This part joins a 60 mm servo motor to the crank housing of a powered knife head. Datum: the crank axis, in the housing's side face.
- Housing: round boss 47.97 mm, 11 mm long, on the axis; four M5 threads at ±24.5 mm across and ±22 mm up; 4 mm dowel 28 mm below. Its top is 28 mm above the axis.
- Motor: axis 62.5 mm up, adjustable 1 mm up and 2.5 mm down; pilot 50 x 3 mm; four M5 screws on a 70 mm circle. Its flange sits 6 mm out from the datum face and its body lies back over the housing.
- A slider 57.5 mm square and 7.5 mm thick, its top edge 6.25 mm lower between the corners, on the far side, holds the motor screws; a 38 mm bore round the motor axis, open below at its full width, clears pulley and belt. Two M4 screws at ±12 mm pull it up from above.
- Belt: 34 mm across, running 17 to 26 mm from the datum face.
- Belt cover: 62 x 126 mm, four M3 screws at ±17.5 mm, 27.5 mm below and 89.5 mm above.
- Belt pull up to 240 N, with vibration.
- 300 a year.

The plate has to hold two shafts parallel and still let one move. I mill it from 6061 plate, from both sides, drill the two tension screw holes from the top edge in a third set-up, and anodise it with the seats masked.

It is 20 mm thick at the housing, so M5 heads sink 10 mm and keep 10 mm of metal under them. Above the housing a 6 mm step brings the motor flange in, leaving 14 mm. A recess 8 mm deep on the belt side guides the slider, so motor and slider clamp a 6 mm web between them. The pilot opening and screw holes are slots with 3.5 mm of travel.

The belt runs partly inside the plate's thickness, so a channel 37 mm wide and 6 mm deep clears it. At the tension screws, 8 mm of solid wall above the recess takes their pull. The wall above the recess's upper corners is only 1.5 mm, but carries none of it. A 48 mm bore and a dowel locate the plate; the screws only clamp.

The model, in build123d:

```python
"""Motor plate."""

import math
from build123d import *

PRESS = 0.02
LEAD_IN = 0.5
PITCH = {3: 0.5, 4: 0.7, 5: 0.8, 6: 1, 8: 1.25}
CLEAR = {3: 3.4, 4: 4.5, 5: 5.5}
COUNTERBORE = {3: 6, 4: 7.6, 5: 9}
RUN_OUT = 2.5  # pitches of drilled hole under a blind thread
CRANK_UP = 82
BELT_CENTRES = 62.5
MOTOR_PILOT = 50
MOTOR_PCD = 70
MOTOR_BOLT = MOTOR_PCD / 2 * math.sin(math.radians(45))
DEPTH = 62
HOUSING_H = 110
BOSS_D = 48
PLATE_SCREWS = [(a * 24.5, b * 22) for a in (-1, 1) for b in (-1, 1)]  # about the crank
PLATE_DOWEL = (0, -28)
THREAD_FAN = 10
PLATE_T, PLATE_STEP, PLATE_H, PLATE_BELOW = 20, 6, 126, 32
PLATE_TOP, PLATE_MID = PLATE_H - PLATE_BELOW, PLATE_H / 2 - PLATE_BELOW
PLATE_BORE_DEEP = 10  # counterbores
TAKE_UP, SLACK, MOTOR_SLOT = 1, 2.5, MOTOR_PILOT + 0.2  # the motor slides up and down by this
SLIDER_T = 7.5
SLIDER_LOBE = 4
SLIDER_TOP = 22.5
SLIDER_PLAY = 0.25
RECESS_DEEP = 8
BELT_WAY_W, BELT_WAY_DEEP = 37, 6
TENSION_Y, TENSION_DEEP = 12, 12
TENSION_X = RECESS_DEEP - PLATE_T - SLIDER_T / 2
COVER_SCREWS = [(a * 17.5, PLATE_MID + b * 58.5) for a in (-1, 1) for b in (-1, 1)]
DOWN = (Align.CENTER, Align.CENTER, Align.MAX)
X = Vector(1, 0, 0)


def facing(point, normal, x_dir=None):
    """A place whose z points along normal."""
    return Plane(origin=point, x_dir=x_dir, z_dir=normal).location


def hole(d, depth, lead_in=0):
    """A hole down from each current place."""
    Cylinder(d / 2, depth, align=DOWN, mode=Mode.SUBTRACT)
    if lead_in:
        Cone(d / 2, d / 2 + lead_in, lead_in, align=DOWN, mode=Mode.SUBTRACT)


def tapped(size, depth):
    """A blind thread down from each current place."""
    hole(size, depth)
    hole(size - PITCH[size], depth + RUN_OUT * PITCH[size])


def slider_outline(play=0, up=0, down=0):
    """The motor slider about the motor's axis; with play and travel, the recess that guides it."""
    r = SLIDER_LOBE + play
    half = MOTOR_BOLT + r
    with BuildSketch() as outline:
        with Locations((0, (SLIDER_TOP + up - half - down) / 2)):
            Rectangle(2 * half, SLIDER_TOP + up + half + down)
        fillet(outline.vertices().group_by(Axis.Y)[0], r)
        with Locations((-MOTOR_BOLT, up + MOTOR_BOLT - 5), (MOTOR_BOLT, up + MOTOR_BOLT - 5)):
            SlotCenterToCenter(10, 2 * r, rotation=90)
        fillet([v for v in outline.vertices() if abs(v.Y - SLIDER_TOP - up) < 0.01 and abs(v.X) < MOTOR_BOLT], 2)
    return outline.sketch


left = Plane.YZ.offset(-PLATE_T)
with BuildPart() as plate:
    with Locations((0, 0, -PLATE_BELOW)):
        Box(PLATE_T, DEPTH, PLATE_H, align=(Align.MAX, Align.CENTER, Align.MIN))
    with Locations((0, 0, HOUSING_H - CRANK_UP)):  # the motor's seat
        Box(PLATE_STEP, DEPTH, PLATE_H, align=(Align.MAX, Align.CENTER, Align.MIN), mode=Mode.SUBTRACT)
    with Locations(facing((0, 0, 0), X)):
        hole(BOSS_D, PLATE_T, LEAD_IN)
    with BuildSketch(left), Locations((0, BELT_CENTRES + (TAKE_UP - SLACK) / 2)):
        SlotCenterToCenter(TAKE_UP + SLACK, MOTOR_SLOT, rotation=90)
        with GridLocations(2 * MOTOR_BOLT, 2 * MOTOR_BOLT, 2, 2):
            SlotCenterToCenter(TAKE_UP + SLACK, CLEAR[5], rotation=90)
    extrude(amount=PLATE_T, mode=Mode.SUBTRACT)
    with BuildSketch(left), Locations((0, BELT_CENTRES)):
        add(slider_outline(SLIDER_PLAY, TAKE_UP, SLACK))
    extrude(amount=RECESS_DEEP, mode=Mode.SUBTRACT)
    with BuildSketch(left):
        Rectangle(BELT_WAY_W, BELT_CENTRES, align=(Align.CENTER, Align.MIN))
    extrude(amount=BELT_WAY_DEEP, mode=Mode.SUBTRACT)
    with Locations(*[facing((-PLATE_T, y, z), -X) for y, z in PLATE_SCREWS]):
        hole(CLEAR[5], PLATE_T)
        hole(COUNTERBORE[5], PLATE_BORE_DEEP)
    with Locations(facing((0, *PLATE_DOWEL), X)):
        hole(4 + PRESS, PLATE_T)
    with Locations(*[facing((-PLATE_T, y, z), -X) for y, z in COVER_SCREWS]):
        tapped(3, THREAD_FAN)
    with Locations((TENSION_X, -TENSION_Y, PLATE_TOP), (TENSION_X, TENSION_Y, PLATE_TOP)):
        hole(CLEAR[4], TENSION_DEEP)

result = plate.part
```
